Samples in a warm chamber fog their plate lids unless the ceiling is warmer than they are. This part spreads the heat of a 30 W foil, 168 x 160 x 0.3 mm, over the ceiling.

Datum: the optical axis, on the underside of the chamber's 2 mm sheet roof. The part hangs on four 3 mm insulating spacers at (±90,±77) mm, held by M3 screws put in from outside the roof. The foil and 2 mm of foam lie between it and the roof.

A read head's snout, from x −11 to 21 and y ±7 mm, comes 4 mm down through the roof and must see the samples. The chamber's front wall is 89.5 mm from the axis. Sample plates pass 13.65 mm below the roof and sweep 231 x 153 mm.

Surface temperature is about 68 °C. Stray reflections spoil readings. We need 600 a year.

To even out the foil's heat I want a good conductor with some thickness, so I use a 3 mm aluminium sheet, laser cut. At 196 x 170 mm it covers most of the samples' sweep and clears the front wall by 4.5 mm. It extends beyond the foil to reach the spacers, so the screws miss the heater.

The four holes are tapped M3 in the plate itself. An M3 x 8 screw passes 2 mm of roof and 3 mm of spacer and fills the 3 mm thread, ending flush. No nut or screw end hangs over the samples, and the underside lies 6 mm below the chamber's roof, leaving 7.65 mm to the passing plates.

A 36 x 18 mm window leaves 2 mm all round the snout, so the hot plate does not touch the head. Black anodising reduces stray reflections.

CAD program (CadQuery, mm):

```python
"""Roof plate. The origin is on the optical axis, on the upper face, 3 mm below the roof; z points down."""

import cadquery as cq


def grown(box, by): return box[0] - by, box[1] + by, box[2] - by, box[3] + by


SNOUT = (-11, 21, -7, 7)
HEATER = (196, 170)
HEATER_T = 3
ROOF_WINDOWS = [grown(SNOUT, 2)]

plate = (
    cq.Workplane("XY")
    .box(*HEATER, HEATER_T, centered=(True, True, False))
    .edges("|Z")
    .fillet(5)
)

for x0, x1, y0, y1 in ROOF_WINDOWS:
    window = (
        cq.Workplane("XY")
        .center((x0 + x1) / 2, (y0 + y1) / 2)
        .rect(x1 - x0, y1 - y0)
        .extrude(HEATER_T)
        .edges("|Z")
        .fillet(3)
    )
    plate = plate.cut(window)

# tap (all through)
result = (
    plate.copyWorkplane(cq.Workplane("XY", origin=(0, 0, HEATER_T)))
    .rarray(180, 154, 2, 2)
    .hole(3)
)
```
